- Encloses the belt between a slider's screw and its motor, and carries the motor.
- Datum: joint face to the bearing housing, screw's mid-plane, machine's mounting face.
- Bearing housing: M4 threads at (±15, 9) and (±30, 55); 3 mm dowels stand out 2.5 at (±39, 38).
- Screw axis at (0, 38). Its pulley, 28 across, is already on when the case is fitted.
- Motor axis at (-77.8, 32), to be shifted 2 either way to tension the belt. The motor's mount is 60 square, with a 40 mm spigot 2.5 high and M4 threads on 34 x 45; it seats 5 past the joint.
- The belt wraps 15.2 from each axis; pulleys end 26.5 past the joint.
- A removable cover closes the rear.
- Nothing may stand beyond 45 on the side away from the motor, or touch the machine.
- Motor 1.4 kg, belt pull 265 N at peak; 3,000 a year.

A thin deep tray with bosses, needed 3,000 times a year, suits die casting in A380. The joint face and the motor's seat are then milled, because they set the belt's alignment, and the rear, so that the cover lies flat.

It is 153 wide and 63 high, from 0.5 above the mounting face, and 29 deep, which leaves 2.5 mm behind the pulleys. Walls are 2.5 and the floor 3.5. On the motor's side the floor steps back 5 mm to meet the mount.

The motor's mount is guided by its spigot in a slot 40.2 wide with 4 mm of travel, so it moves in a straight line while the belt is tensioned. Four parallel slots take the locking screws. A 36 mm window lets the screw's pulley through.

A round hole on one dowel and a slot on the other fix the case without needing an exact distance. The cover's M3 bosses are drilled clear for 4 mm before the thread, so those screws have length to stretch and hold their preload.

The model, in CadQuery:

```python
"""Belt case. Z runs rearward from the joint face, away from the bearing housing, X across from the screw's mid-plane
(the motor is toward -X) and Y up from the machine's mounting face.

Names and arguments with y and z for a place across and up, such as MOTOR_Y and MOTOR_Z, are the slider's: they are X and Y here.
"""

import math
import cadquery as cq

SCREW_Z = 38
DRAFT_OUT, DRAFT_IN = 1, 2
CAST_WALL, CAST_STOCK, CAST_FILLET = 2.5, 0.5, 0.8
THREADS = {2.5: (0.45, 2.05, 2.9), 3: (0.5, 2.5, 3.4), 4: (0.7, 3.3, 4.5), 5: (0.8, 4.2, 5.5), 8: (1.25, 6.8, 9)}
DRILL_POINT = 140
DOWEL_D = 3
DOWEL_SLOT_L, DOWEL_SLOT_W = 3.5, DOWEL_D + 0.02  # what goes onto a pair of dowels has a slot for the first and a hole for the second
BODY_W = 90
CASE_Z0, CASE_Z1, CASE_CHAMFER = 0.5, 63.5, 3
EAR_R = 3.5
CASE_SCREWS = [(side * y, z) for y, z in ((15, 9), (30, 55)) for side in (-1, 1)]
CASE_DOWELS = [(side * 39, SCREW_Z) for side in (-1, 1)]
CASE_DOWEL_SEAT = 2.8
CASE_L = 29
CASE_W = 153
CASE_FLOOR = 3.5
CASE_Y0, CASE_Y1 = BODY_W / 2 - CASE_W, BODY_W / 2
STEP_Y, STEP_L, WINDOW_D, TENSION_TRAVEL = -45.5, 5, 36, 4
COVER_THREAD = 7.5
COVER_RELIEF = 4
COVER_SCREWS = [(40.5, 5), (40.5, 59), (-103, 20), (-103, 44)]
BELT_PITCH = 3
BELT_TEETH = 82
TEETH = 30
CENTRES = (BELT_TEETH - TEETH) * BELT_PITCH / 2
MOTOR_Z = (CASE_Z0 + CASE_Z1) / 2
MOTOR_Y = -math.sqrt(CENTRES**2 - (SCREW_Z - MOTOR_Z) ** 2)
ADAPTER_SPIGOT_D = 40
ADAPTER_HOLES = [(i * 17, j * 22.5) for i in (-1, 1) for j in (-1, 1)]
GUIDE_SLOT_W = ADAPTER_SPIGOT_D + 0.2


def slope(degrees):
    return math.tan(math.radians(degrees))


def drill_depth(size, thread):
    """The tap drill runs three pitches past the thread."""
    return thread + 3 * THREADS[size][0]


def drafted(sketch, top, bottom, angle):
    """The sketch at height top, carried down to bottom; it narrows on the way if the angle is positive."""
    centre = ((CASE_Y0 + CASE_Y1) / 2, MOTOR_Z, top)
    return cq.Workplane("XY", origin=centre).placeSketch(sketch).extrude(bottom - top, taper=angle)


def boss(start, end, radius, top, bottom):
    """A cast boss or rib from start to end, which widens toward its root."""
    root = radius + (top - bottom) * slope(DRAFT_IN)
    dx, dy = end[0] - start[0], end[1] - start[1]
    run, angle = math.hypot(dx, dy), math.degrees(math.atan2(dy, dx))
    return (
        cq.Workplane("XY", origin=(start[0] + dx / 2, start[1] + dy / 2, bottom))
        .slot2D(run + 2 * root, 2 * root, angle)
        .workplane(offset=top - bottom)
        .slot2D(run + 2 * radius, 2 * radius, angle)
        .loft(ruled=True)
    )


def blended(room, *floors):
    """A core with the upright corners and the edges of its floors rounded."""
    room = room.edges().filter(lambda e: abs(e.endPoint().z - e.startPoint().z) > 1).fillet(CAST_FILLET)
    for z in floors:
        room = (
            room.edges()
            .filter(lambda e: all(abs(p.z - z) < 0.01 for p in (e.startPoint(), e.positionAt(0.5), e.endPoint())))
            .fillet(CAST_FILLET - 0.2)
        )
    return room


def motor_side(y, top):
    """The part of the belt case that lies beyond y, as deep as top; its flank has draft."""
    return (
        cq.Workplane("XZ")
        .polyline([(y, -1), (y - (top + 1) * slope(1.5 * DRAFT_IN), top), (CASE_Y0 - 5, top), (CASE_Y0 - 5, -1)])
        .close()
        .extrude(-CASE_Z1 - 1)
    )


def belt_case_skin():
    outline = cq.Sketch().rect(CASE_W, CASE_Z1 - CASE_Z0).vertices().chamfer(CASE_CHAMFER)
    return drafted(outline, CASE_L + CAST_STOCK, -CAST_STOCK, DRAFT_OUT)


def belt_case_room():
    """What the die's core forms, from the cover's side."""
    top = CASE_L + CAST_STOCK
    outline = (
        cq.Sketch()
        .rect(CASE_W - 2 * CAST_WALL, CASE_Z1 - CASE_Z0 - 2 * CAST_WALL)
        .vertices()
        .fillet(CASE_CHAMFER + 1)
    )
    room = drafted(outline, top, CASE_FLOOR, DRAFT_IN)
    room = room.cut(motor_side(STEP_Y + CAST_WALL + 0.3, STEP_L + CASE_FLOOR))
    for y, z in COVER_SCREWS:
        for wall in [(CASE_Y0, z)] if y < 0 else [(CASE_Y1, z), (y, CASE_Z0 if z < MOTOR_Z else CASE_Z1)]:
            room = room.cut(boss((y, z), wall, EAR_R - 0.5, top, 0))
    room = blended(room, CASE_FLOOR, STEP_L + CASE_FLOOR)
    depth = CASE_FLOOR + 1 + CAST_STOCK
    window = cq.Solid.makeCone(
        WINDOW_D / 2, WINDOW_D / 2 + depth * slope(DRAFT_IN), depth, cq.Vector(0, SCREW_Z, -CAST_STOCK)
    )
    return room.union(cq.Workplane(obj=window))


def cover_hole():
    """A tapped hole from z = 0 downward, with a drilled relief above the thread; both drills leave their points."""
    size = 3
    _, core, clearance = THREADS[size]
    thread = COVER_RELIEF + COVER_THREAD
    drilled = drill_depth(size, thread)
    return (
        cq.Workplane("XZ")
        .polyline(
            [
                (0, 0),
                (clearance / 2, 0),
                (clearance / 2, -COVER_RELIEF),
                (size / 2, -COVER_RELIEF - (clearance - size) / 2 / slope(DRILL_POINT / 2)),
                (size / 2, -thread),
                (core / 2, -thread),
                (core / 2, -drilled),
                (0, -drilled - core / 2 / slope(DRILL_POINT / 2)),
            ]
        )
        .close()
        .revolve(360, (0, 0, 0), (0, 1, 0))
    )


part = (
    belt_case_skin()
    .cut(belt_case_room())
    .intersect(cq.Workplane("XY").box(3 * CASE_W, 3 * CASE_Z1, CASE_L, centered=(True, True, False)))
    .cut(cq.Workplane("XY", origin=(STEP_Y - CASE_W, 0, 0)).box(CASE_W, CASE_Z1 + 1, STEP_L, centered=False))
)

# The motor's mount slides along these slots to tension the belt
motor = cq.Workplane("XY", origin=(MOTOR_Y, MOTOR_Z, 0))
part = part.cut(motor.slot2D(TENSION_TRAVEL + GUIDE_SLOT_W, GUIDE_SLOT_W).extrude(STEP_L + CASE_FLOOR))
motor = cq.Workplane("XY", origin=(MOTOR_Y, MOTOR_Z, 0))
part = part.cut(
    motor.pushPoints(ADAPTER_HOLES)
    .slot2D(TENSION_TRAVEL + THREADS[4][2], THREADS[4][2])
    .extrude(STEP_L + CASE_FLOOR)
)

part = part.cut(cq.Workplane("XY").pushPoints(CASE_SCREWS).circle(THREADS[4][2] / 2).extrude(CASE_FLOOR))

# The slot points along X at the other dowel's hole: its flanks clock the piece, and its length takes up the error in their distance
part = (
    part.cut(cq.Workplane("XY").pushPoints(CASE_DOWELS).circle((DOWEL_D - 0.2) / 2).extrude(CASE_FLOOR))
    .cut(cq.Workplane("XY").pushPoints(CASE_DOWELS[:1]).slot2D(DOWEL_SLOT_L, DOWEL_SLOT_W).extrude(CASE_DOWEL_SEAT))
    .cut(cq.Workplane("XY").pushPoints(CASE_DOWELS[1:]).circle(DOWEL_D / 2).extrude(CASE_DOWEL_SEAT))
)

for y, z in COVER_SCREWS:
    part = part.cut(cover_hole().translate((y, z, CASE_L)))

result = part
```
